A cooling fan sits behind a plastic front panel. Air must reach it only through the panel's grille, not from inside the case.

Requirements, measured from the fan's axis:
- The fan's frame is 50 mm square with a 48 mm bore. Its flat front stands 3.5 mm behind the panel.
- Four screws on a 40 mm square hold the fan; their 7 mm washers and their heads stand in that gap.
- The panel's back is flat over about 57 mm square.
- Below that, a slot 39.6 mm wide opens through the panel from 29 to 34 mm under the axis. It must be closed too; the flat round it is 43.4 mm wide.
- Three snap windows, each 3.6 mm high, cut each side of the 57 mm flat from 25.3 mm off the axis out to its edge. They lead from the case to the front of the grille.
- Air up to 50 °C. The panel is fitted last, blind, so the seal must stay on it by itself.
- The foam must be flame-retardant to UL 94 HF-1.
- 20,000 a year.

The seal has to stick to the panel and give way to the fan, so I use self-adhesive closed-cell foam, flame-retardant to UL 94 HF-1, cut with a steel-rule die. At 5 mm free thickness it is squeezed to 3.5 mm, or 30%.

The frame is 55 mm square with a 48 mm window, which leaves a 3.5 mm band, wide enough to cut and handle. The window's corners have a 4 mm radius about the fan's screws, so the 7 mm washers clear the foam by 0.5 mm.

A tab 43 x 8.5 mm on the lower edge covers the slot, so one piece closes both leaks. The fan doesn't press on the tab; only the adhesive holds it. Along its sides the fan's frame bears on just 1 mm of foam, so the panel must sit true.

As drawn, the foam stops 1 mm short of the snap windows' outer ends, so 6 x 3.6 x 1 = 22 mm² still lets in air from the case. Before it is made, the foam frame must grow from 55 to 57 mm in width, which still enters the case, 57.6 mm wide inside; its height stays 55 mm.

The part in FreeCAD (millimetres):

```python
"""Fan gasket."""

import FreeCAD as App
import Part
from FreeCAD import Vector

FAN_PITCH = 40
GASKET, GASKET_HOLE, GASKET_TAB, GASKET_T = 55, 48, (43, 8.5), 5  # round the fan's mouth, and over the slot below it

hole = Part.makeBox(GASKET_HOLE, GASKET_HOLE, GASKET_T, Vector(-GASKET_HOLE / 2, -GASKET_HOLE / 2, 0))
upright = [e for e in hole.Edges if e.BoundBox.ZLength > GASKET_T / 2]
hole = hole.makeFillet((GASKET_HOLE - FAN_PITCH) / 2, upright)

gasket = Part.makeBox(GASKET, GASKET, GASKET_T, Vector(-GASKET / 2, -GASKET / 2, 0))
tab = Part.makeBox(*GASKET_TAB, GASKET_T, Vector(-GASKET_TAB[0] / 2, -GASKET / 2 - GASKET_TAB[1], 0))
gasket = gasket.fuse(tab).cut(hole).removeSplitter()

result = gasket
Part.show(result)
```
